Turning a hand shaft must push a spring-loaded steel lever aside and so lift a pinion out of its rack; this part does the pushing. The shaft is upright, 6 mm across, with a flat for an M4 set screw centred 19.2 mm above the base plate, and a shoulder 23 mm above it. At rest the lever's straight edge stands 6.4 mm from the shaft's axis and must not be touched. It must move at least 7 mm for release, pressing back with about 60 N, and must then stay put with the hand off. The lever lies 10.6 to 15.4 mm above the plate. An arc slot in the plate, 10.5 mm in radius, lets a 5 mm pin swing 200°, starting on the side away from the lever. The part is greased. Build rate is 50 a year.

A plain round set off centre does this, so I part a 20 mm brass round, 23 mm long, and ream its 6 mm bore 4.5 mm from the middle. Brass slides well on the greased steel edge.

At rest the near side reaches 10 - 4.5 = 5.5 mm from the shaft, 0.9 mm short of the lever. At most it reaches 14.5 mm, which moves the edge about 8 mm. The 200° swing carries it past that highest point, so the lever's push holds it against the end of the slot.

The 5 mm stop pin presses into a blind hole 7.5 mm deep, below the lever. The M4 set screw enters 19.2 mm up, above the lever. The rubbing band between them stays unbroken. The thinnest wall is 1.5 mm, outside the pin; beside the bore it is 2.5 mm.

CAD program (build123d, mm):

```python
"""Release cam."""

from build123d import *

CAM_D = 20
CAM_L = 23
CAM_THROW = 4.5
CAM_PIN_R = 10.5
CAM_PIN_IN = 7
CAM_SCREW_Z = 19.2
UP = (0, 0, 1)
RIGHT = (1, 0, 0)
BACK = (0, 1, 0)
ON_BASE = (Align.CENTER, Align.CENTER, Align.MIN)
CUT = Mode.SUBTRACT


def drilled(d, at, along, depth, **more):
    return dict(d=d, at=at, along=along, depth=depth, **more)


def tapped(m, at, along, depth, blind=False):
    return drilled(m, at, along, depth, tap=m, blind=blind)


def reamed(d, at, along, depth, blind=False):
    return drilled(d, at, along, depth, ream=d, blind=blind)


CAM_HOLES = [reamed(6, (0, 0, 0), UP, CAM_L), reamed(4.97, (-CAM_PIN_R, 0, 0), UP, CAM_PIN_IN + 0.5, blind=True),
             tapped(4, (-CAM_THROW - CAM_D / 2, 0, CAM_SCREW_Z), RIGHT, CAM_THROW + CAM_D / 2 - 2)]


def at(point, out=UP):
    """A place whose z axis points out."""
    return Location(Plane(origin=point, x_dir=BACK if out[0] else RIGHT, z_dir=out))


def disc(d, z0, z1, centre=(0, 0), mode=Mode.ADD):
    with Locations((*centre, z0)):
        Cylinder(d / 2, z1 - z0, align=ON_BASE, mode=mode)


def drill(holes):
    for hole in holes:
        with Locations(at(hole["at"], hole["along"])):
            Cylinder(hole["d"] / 2, hole["depth"], align=ON_BASE, mode=CUT)
            if "countersink" in hole:
                Cone(hole["countersink"] / 2, 1, hole["countersink"] / 2 - 1, align=ON_BASE, mode=CUT)


with BuildPart() as part:
    disc(CAM_D, 0, CAM_L, (-CAM_THROW, 0))
    chamfer(part.edges().filter_by(GeomType.CIRCLE), 0.4)
    drill(CAM_HOLES)

result = part.part
```
